A regulator's diaphragm needs a small valve seat at its centre that also clamps it to its plate. Excess outlet pressure lifts the diaphragm off the valve stem, and air escapes upward through this seat.

Depths are below the plate's underside. The plate has a 6.0 mm bore, 4.5 mm long. The diaphragm under it is 1.2 mm thick with a 9 mm hole; a rubber ridge, 0.3 mm high and 10 to 16 mm across, stands on its lower face and must be squeezed flat. The stem is 5.9 mm thick with a 90° point, cut off to a 1 mm flat at 1.9 mm.

With the supply off, the main spring pushes the set down. After 3 mm it must land, pushed by 1,000 N, on a 15.4 mm housing face with a 6 mm hole, at 5.7 mm depth. The air may be damp. Quantity: 20,000 a year.

Everything here is round and on one axis, so I turn it from brass C360 bar. Brass cuts cleanly to a sealing edge and does not rust in damp air.

The 2 mm hole is countersunk at 90° to 2.6 mm, the same angle as the stem's point, so the two meet cone on cone.

The 17 mm disc covers the whole rubber ridge. A 9 mm shoulder stands 1.2 mm above it and meets the plate metal to metal. This sets the squeeze on the ridge at 0.3 mm, however hard the parts are pressed together. The 6.025 mm shank is a press fit in the plate over 4.2 mm, behind its lead-in.

When the set lands, the spring's force can pass through the shoulder: 1,000 N on 35 mm² is 29 MPa, even if the rubber carries nothing. The disc is 1.5 mm thick, so its underside lies at 2.7 mm and lands after exactly 3 mm.

The model, in FreeCAD:

```python
"""Relief seat. Pressed into the plate up to its shoulder, it clamps the diaphragm's eye. The stem's tip shuts its hole; it lands on the body when the supply is off. z counts up from the disc's underside, 2.7 mm below the plate's."""

import FreeCAD as App
import Part
from FreeCAD import Vector

LEAD_IN, TIGHT = 0.3, 0.025  # chamfer on the upper rims of disc and shank; the shank's oversize in the plate's bore
DIAPHRAGM_T = 1.2
PLATE_BORE = 6
PLATE_HUB_H = 4.5
RELIEF_D = 17
RELIEF_T = 1.5
RELIEF_SHOULDER = 9
RELIEF_SHANK = PLATE_BORE + TIGHT
RELIEF_HOLE = 2
RELIEF_SINK = 2.6


def bush(d, length):
    piece = Part.makeCylinder(d / 2, length)
    rim = [e for e in piece.Edges if e.CenterOfMass.z > length - 0.001]
    return piece.makeChamfer(LEAD_IN, rim)


shoulder = RELIEF_T + DIAPHRAGM_T
seat = bush(RELIEF_D, RELIEF_T).multiFuse([
    Part.makeCylinder(RELIEF_SHOULDER / 2, shoulder),
    bush(RELIEF_SHANK, shoulder + PLATE_HUB_H),
]).removeSplitter()
seat = seat.cut(Part.makeCylinder(RELIEF_HOLE / 2, shoulder + PLATE_HUB_H + 2, Vector(0, 0, -1)))
seat = seat.cut(Part.makeCone(RELIEF_SINK / 2, 0, RELIEF_SINK / 2))

result = seat
Part.show(result)
```
